Background: this pinion takes the drive from a DC motor into the first stage of a planetary gearbox. It is supplied loose and fitted at a service bench. Distances are from the motor's face.

- Motor shaft: plain, 5 mm, ending at 17 mm; up to 6,000 rpm both ways; stalls at 1 N m.
- Planets: three, 14 teeth, module 0.6, 20 degrees, shift +0.05, centre distance 9.6 mm. Their teeth lie between 11.8 and 16.4 mm.
- Fixed ring: 46 teeth. Stage ratio 3.7:1.
- On assembly the pinion passes through a 12.6 mm hole.
- A carrier turning at another speed can come back to 16.5 mm. The shaft's end then runs in a 6.3 mm hole in its middle, open to 17.5 mm.
- Greased for 1,000 hours.
- 3,000 a year.

The ratio sets the teeth: 46 / (3.7 - 1) = 17. A profile shift of +0.5 fills the 9.6 mm centre distance, which is wider than the standard 9.3 mm. With the tips shortened slightly the gear is 11.82 mm across and passes the hole with 0.39 mm all round.

The motor's shaft is plain, so the pinion is a press fit. The bore is honed to 4.985 mm, 0.015 mm tight. That gives about 220 MPa under a 9.3 mm root, and π x 5² x 5.6 x 0.1 x 220 / 2 = 4.8 N m of grip, well over stall. A 0.4 mm lead on the motor side starts it square.

The gear is 6 mm long and sits from 10 to 16 mm, which keeps it 0.5 mm off the carrier. The cost is a mesh of about 4.2 mm. It is turned and hobbed from 16MnCr5 and case hardened, with 0.3 mm chamfers on the tooth ends.

The model, in FreeCAD:

```python
"""Input sun. The motor's pinion. Origin on the face toward the motor."""

from math import acos, cos, pi, radians, sin, tan

import FreeCAD as App
import Part
from FreeCAD import Vector

MOTOR_SHAFT_D = 5
PINION_PRESS = 0.015
PINION_LEAD = 0.4
MODULE, PRESSURE_ANGLE = 0.6, 20
SUN_TEETH = (17, 11, 11)
SUN_SHIFT = 0.5
SUN_TOPPING = 0.15  # modules off the suns' tips, which leaves lands of 0.25 or more
THINNING = 0.04
TOOTH_CHAMFER = 0.3
PLANET_W = (5, 5, 9)
STAGE_WASHER_T = 0.3
SUN_W = (6, *(w + STAGE_WASHER_T for w in PLANET_W[1:]))
SUN_D = [MODULE * (z + 2 + 2 * SUN_SHIFT - 2 * SUN_TOPPING) for z in SUN_TEETH]


def polar(r, angle):
    return Vector(r * cos(angle), r * sin(angle), 0)


def tip_d(teeth, shift):
    return MODULE * (teeth + 2 + 2 * shift)


def root_d(teeth, shift):
    return tip_d(teeth, shift) - 4.5 * MODULE


def spline(points):
    curve = Part.BSplineCurve()
    curve.interpolate(points)
    return curve.toShape()


def toothed(teeth, shift, outer_d, thinning=THINNING):
    """Involute teeth with round roots, the first on +x."""
    alpha = radians(PRESSURE_ANGLE)
    base_r = MODULE * teeth / 2 * cos(alpha)
    root_r = root_d(teeth, shift) / 2
    tip_r = outer_d / 2
    foot_r = max(base_r, root_r)
    half = (pi / 2 + 2 * shift * tan(alpha) - thinning / MODULE) / teeth + tan(alpha) - alpha
    radii = [foot_r + (tip_r - foot_r) * (i / 5) ** 1.5 for i in range(6)]
    flank = [(r, half - tan(acos(base_r / r)) + acos(base_r / r)) for r in radii]
    pitch = 2 * pi / teeth
    outline = []
    for mid in (k * pitch for k in range(teeth)):
        rising = [polar(r, mid - a) for r, a in flank]
        falling = [polar(r, mid + a) for r, a in reversed(flank)]
        next_foot = polar(foot_r, mid + pitch - flank[0][1])
        outline += [
            spline(rising),
            Part.Arc(rising[-1], polar(tip_r, mid), falling[0]).toShape(),
            spline(falling),
            Part.Arc(falling[-1], polar(root_r, mid + pitch / 2), next_foot).toShape(),
        ]
    return Part.Face(Part.Wire(outline))


def end_relief(d, depth, *heights):
    """Rings that take the ends of a gear's teeth down by depth outside the diameter d, with a 45 degree slope inside it."""
    r = d / 2
    rings = []
    for z in heights:
        # drawn on -x, where the seam falls between two teeth
        profile = Part.makePolygon([
            Vector(-(r - depth), 0, z),
            Vector(-r, 0, z - depth),
            Vector(-d, 0, z - depth),
            Vector(-d, 0, z + depth),
            Vector(-r, 0, z + depth),
            Vector(-(r - depth), 0, z),
        ])
        rings.append(Part.Face(profile).revolve(Vector(0, 0, 0), Vector(0, 0, 1), 360))
    return rings


bore = MOTOR_SHAFT_D - PINION_PRESS
sun = toothed(SUN_TEETH[0], SUN_SHIFT, SUN_D[0]).extrude(Vector(0, 0, SUN_W[0]))
for ring in end_relief(SUN_D[0], TOOTH_CHAMFER, 0, SUN_W[0]):
    sun = sun.cut(ring)
sun = sun.cut(Part.makeCylinder(bore / 2, SUN_W[0]))
sun = sun.cut(Part.makeCone(bore / 2 + PINION_LEAD, bore / 2, PINION_LEAD))

result = sun
Part.show(result)
```
